We need the middle housing of a fanless 1.8 kW servo motor, 12,000 a year. Datum: its front face and the motor's axis.

- Brackets close both ends, 95 mm apart. Their spigots are 155.99 mm (front) and 159.99 mm (rear), 4.5 long, each with a 2 mm O-ring. Four M8 screws a side stand on a 185 mm circle, the first 30° above horizontal on the right as seen from the rear, then every 90°; they reach in up to 17 mm.
- The steel stator, 158.24 mm across, sits from 22 to 72 mm. It enters from the rear while the housing is hot, and once cold is pressed with up to 12 MPa. An M5 dog-point screw at 69 mm, on top, guides it.
- A connector pedestal stands on top, on two pads 86 mm above the axis. Its foot is 50 wide, runs from 38 to 94 mm and squeezes a gasket from 1.5 to 1.1 mm. Two M4 screws hold it at 68 mm, 10 either side of centre; an M4 earth screw sits at 49 mm. Three leads rise behind the stator.
- Up to 157 W must leave. Stay within 180 mm square. Coolant splashes it.

The section can be the same from end to end, so I extrude it in 6063-T6, saw it, and bore and mill the rest. Fins then come free: 15 on each side and underneath, 7.8 mm apart and 2.4 thick. At one edge of each finned land two gaps stop at 3 mm, to leave metal round the M8 thread.

The bore steps from 156 to 158 to 160 mm. The stator slides in from the rear and stops on the 1 mm shoulder at 22 mm. A short cone leads it in. Recesses 1.5 mm deep at both ends take the O-rings.

The tube is 175 mm across, which leaves 8.5 mm round the stator, 7.5 at the floors of the deepest fin gaps and 7 under the pedestal. There the hoop stress is 12 x 79 / 7 = 135 MPa, against a yield of at least 170, before the notches of the threads.

The pedestal's seat is milled 1.5 mm into the top flat, with 0.2 mm of play, so it locates the gasket on three sides. The foot itself sinks in by only 0.4 mm, and only as its screws squeeze the gasket, so it must be lined up before they are tightened. A 24 x 16 mm window starts 2 mm behind the stator for the leads.

CAD program (build123d, mm):

```python
"""Frame. Z = 0 is its front face; Z points to the rear and Y up.

Sizes that end in _at are distances behind the motor's flange face, which lies 18 mm in front of the frame.
"""

import math
from build123d import *

coarse_pitch = {2: 0.4, 2.5: 0.45, 3: 0.5, 4: 0.7, 5: 0.8, 8: 1.25, 12: 1.75}
gland_depth = 1.5
gland_width = 2.7
flange_w = 180
flange_t = 18
bolt_circle = 185
bolt_angle = 30
bolt_thread = 19
frame_at, frame_l = flange_t, 95
tube_d, land_w = 175, 112
fin_count, fin_pitch, fin_t, shallow_gap, shallow_gaps = 15, 7.8, 2.4, 3, 2
flat_w, flat_up, flat_slope = 57, 87.5, 1.5
groove_pitch, groove_depth = 1.5, 0.45
rail_grooves, rail_groove_from, wall_grooves, wall_groove_from, arc_grooves = 10, 34.5, 13, 69.5, 9
extruded_bore, front_bore, rear_bore = 153, 156, 160
seat_up = 86
window_w = 24
window_at = 100
window_l = 16
window_r = 5
earth_at = 67
power_at = 89
pedestal_w = 50
pedestal_l = 56
pedestal_shift = -5
pedestal_r = 3
foot_places = ((-10, -3), (10, -3))
stack_at = 40
sheet_t = 0.5
sheets = 100
stack_l = sheets * sheet_t  # packs are stacked to height, within half a sheet
stator_d = 158
lock_at = 87
notch_r = 77.8


def slope(angle, length):
    return length * math.tan(math.radians(angle))


def polar(r, angle, across=0):
    a = math.radians(angle)
    return (r * math.cos(a) - across * math.sin(a), r * math.sin(a) + across * math.cos(a))


def on_circle(d, count, start):
    return [polar(d / 2, start + k * 360 / count) for k in range(count)]


def turned(points, mode=Mode.ADD):
    """Revolves a half section of (r, z) or (r, z, corner radius) about Z."""
    with BuildSketch(Plane.XZ) as half:
        with BuildLine():
            Polyline([p[:2] for p in points], close=True)
        make_face()
        for r, z, radius in (p for p in points if len(p) == 3):
            fillet(half.vertices().sort_by_distance((r, z, 0))[0], radius)
    revolve(half.sketch, Axis.Z, mode=mode)


def holes(places, section):
    """Cuts a hole of that half section at each place."""
    with BuildPart(mode=Mode.PRIVATE) as tool:
        turned([(0, section[0][1]), *section] + ([(0, section[-1][1])] if section[-1][0] else []))
    with Locations(*places):
        add(tool.part, mode=Mode.SUBTRACT)


def plain(d, start, end):
    return [(d / 2, start), (d / 2, end)]


def drill_depth(m, thread):
    return thread + 1.6 * coarse_pitch[m]


def tapped(m, face, thread, way=1):
    """A blind tapped hole that goes in at z = face, along +Z or -Z."""
    core, deep = (m - coarse_pitch[m]) / 2, drill_depth(m, thread)
    return [(r, face + way * z) for r, z in ((m / 2, 0), (m / 2, thread), (core, thread), (core, deep), (0, deep + slope(20, core)))]


bolt_places = on_circle(bolt_circle, 4, bolt_angle)


def frame_section():
    """The extrusion: a tube with three finned lands, a label flat between two grooved rails, and a screw boss in each land."""
    half, edge = flange_w / 2, land_w / 2
    with BuildSketch() as gaps:
        for k in range(fin_count - 1):
            across = (k + 1 - fin_count / 2) * fin_pitch
            root = half - shallow_gap if k >= fin_count - 1 - shallow_gaps else math.sqrt((tube_d / 2) ** 2 - across ** 2)
            with Locations((root, across)):
                RectangleRounded(edge, fin_pitch - fin_t, 1.5, align=(Align.MIN, Align.CENTER))
    with BuildSketch() as notch:
        with Locations([p for k in range(wall_grooves) for p in ((edge, wall_groove_from + k * groove_pitch), (wall_groove_from + k * groove_pitch, edge))]):
            RegularPolygon(groove_depth, 4)
        span = math.degrees(groove_pitch / (tube_d / 2)) * (arc_grooves - 1)
        with PolarLocations(tube_d / 2 + 0.02, arc_grooves, 45 - span / 2, span, endpoint=True):
            RegularPolygon(groove_depth, 4)
    with BuildSketch() as s:
        Circle(tube_d / 2)
        Rectangle(flange_w, land_w)
        Rectangle(land_w, flange_w)
        with PolarLocations(0, 3, 180, 270):
            add(gaps.sketch, mode=Mode.SUBTRACT)
        Polygon((-flat_w / 2, flat_up), (flat_w / 2, flat_up), (flat_w / 2 + flat_slope, half), (-flat_w / 2 - flat_slope, half), align=None, mode=Mode.SUBTRACT)
        fillet([v for v in s.vertices() if max(abs(v.X), abs(v.Y)) > half - 0.01], 0.8)
        with PolarLocations(0, 4):
            add(notch.sketch, mode=Mode.SUBTRACT)
        with Locations([(side * (rail_groove_from + k * groove_pitch), half) for k in range(rail_grooves) for side in (-1, 1)]):
            RegularPolygon(groove_depth, 4, mode=Mode.SUBTRACT)
        Circle(extruded_bore / 2, mode=Mode.SUBTRACT)
    return s.sketch


stator_stop, stator_lead = stack_at - frame_at, 2
frame_bore = [(front_bore / 2 + gland_width, 0), (front_bore / 2 + gland_width, gland_depth), (front_bore / 2, gland_depth), (front_bore / 2, stator_stop),
              *plain(stator_d, stator_stop, stator_stop + stack_l), (rear_bore / 2, stator_stop + stack_l + stator_lead), (rear_bore / 2, frame_l - gland_depth),
              (rear_bore / 2 + gland_width, frame_l - gland_depth), (rear_bore / 2 + gland_width, frame_l)]
seat_play = 0.2
seat_from = power_at + pedestal_shift - pedestal_l / 2 - seat_play - frame_at

seat = Plane((0, seat_up, 0), x_dir=(-1, 0, 0), z_dir=(0, 1, 0))
with BuildPart() as p:
    extrude(frame_section(), frame_l)
    holes([(0, 0)], frame_bore)
    holes(bolt_places, tapped(8, 0, bolt_thread))
    holes(bolt_places, tapped(8, frame_l, bolt_thread, -1))
    with BuildSketch(seat):  # the seat that locates the pedestal's gasket, and the window for the leads
        with Locations((0, seat_from)):
            RectangleRounded(pedestal_w + 2 * seat_play, frame_l, pedestal_r + seat_play, align=(Align.CENTER, Align.MIN))
    extrude(amount=flat_up - seat_up, mode=Mode.SUBTRACT)
    with BuildSketch(seat):
        with Locations((0, window_at - frame_at)):
            RectangleRounded(window_w, window_l, window_r)
    extrude(amount=front_bore / 2 - seat_up, mode=Mode.SUBTRACT)
    holes([seat.location * Pos(x, y + power_at - frame_at) for x, y in (*foot_places, (0, earth_at - power_at))], plain(4, 0, notch_r - seat_up))
    holes([seat.location * Pos(0, lock_at - frame_at)], plain(5, 0, notch_r - seat_up))

result = p.part
```
